At the foot of a lift's ball screw, this part holds down a pair of 12 x 28 x 8 angular contact bearings and carries the lift's holding brake. Taking the screw's axis and the bearings' top face as datum, the base's face lies 0.8 mm lower with M4 threads 9 mm deep at (±7, ±18), the bearing's fixed outer ring spans 17.7 to 28 mm diameter, and the screw's 14 mm shoulder turns through the middle. The brake, 40 mm across, stands flat on top with four M3 screws on a 34 mm circle at 45° and reacts 0.4 N m; the screw pushes or pulls with up to 900 N. There is room for 20 mm on the -x side. On the +x side the base's rim, a round wall of 117 mm inner radius about x = -100, y = 0, rises to 11 mm above the datum: it leaves 17 mm at y = 0 and 15.6 mm at y = ±18. Only above the rim is there room for the brake's 20 mm. Yearly need: 300.

The clamp must press on the outer ring and nothing else. A 23 mm bore does that: it bears on the ring from 23 to 28 mm and clears the turning shoulder by 4.5 mm. The 0.8 mm gap to the base stays open, so the screws' whole force goes into the bearings.

I mill it from 6061 bar, 30 x 48 and 12 mm thick, in two set-ups. The 30 mm width keeps inside the room in x, with 0.5 mm left between the rounded corners and the base's rim, and the length reaches round the base's threads. The 12 mm thickness holds the brake 1 mm above that rim.

The brake covers part of the M4 heads, so these sink 4.5 mm into counterbores and leave the top flat. The brake's own M3 threads are 7 mm deep, blind, so no chips or screw tips reach the bearings. They come within 1.5 mm of the long edges, which is enough for 0.4 N m: about 6 N on each screw.

CAD program (CadQuery, mm):

```python
"""Bearing retainer."""

import math
import cadquery as cq

RETAINER, RETAINER_BORE, RETAINER_BOLTS = (30, 48, 12), 23, (7, 18)
BRAKE_PCD = 34
THREAD_PITCH = {2: 0.4, 2.5: 0.45, 2.845: 0.635, 3: 0.5, 4: 0.7, 5: 0.8, 6: 1, 8: 1.25}
CLEARANCE = {2: 2.4, 2.5: 2.9, 3: 3.4, 4: 4.5, 5: 5.5, 6: 6.6, 8: 9}
COUNTERBORE = {2.5: 5.3, 3: 6, 4: 8, 5: 9.5, 6: 11}
DRILL_POINT = 140


def tapped(m, thread_depth):
    """A blind tapped hole's cutter, with its mouth at the origin and its point down."""
    pitch = THREAD_PITCH[m]
    r = round((m - pitch) * 20) / 40
    depth = thread_depth + 3 * pitch
    point = r / math.tan(math.radians(DRILL_POINT / 2))
    return (
        cq.Workplane("XZ")
        .polyline([
            (0, 0.2),
            (m / 2, 0.2),
            (m / 2, -thread_depth),
            (r, -thread_depth),
            (r, -depth),
            (0, -depth - point),
        ])
        .close()
        .revolve(360, (0, 0), (0, 1))
        .val()
    )


brake_screw = tapped(3, 7)
brake_screws = (
    cq.Workplane("XY", origin=(0, 0, RETAINER[2]))
    .polarArray(BRAKE_PCD / 2, 45, 360, 4)
    .eachpoint(lambda loc: brake_screw.moved(loc), useLocalCoordinates=True)
)

retainer = (
    cq.Workplane("XY")
    .box(*RETAINER, centered=(True, True, False))
    .edges("|Z")
    .fillet(6)
    .faces(">Z")
    .workplane(origin=(0, 0, RETAINER[2]))
    .hole(RETAINER_BORE)
    .faces(">Z")
    .workplane(origin=(0, 0, RETAINER[2]))
    .rarray(2 * RETAINER_BOLTS[0], 2 * RETAINER_BOLTS[1], 2, 2)
    .cboreHole(CLEARANCE[4], COUNTERBORE[4], 4.5)
    .cut(brake_screws)
)

result = retainer
```
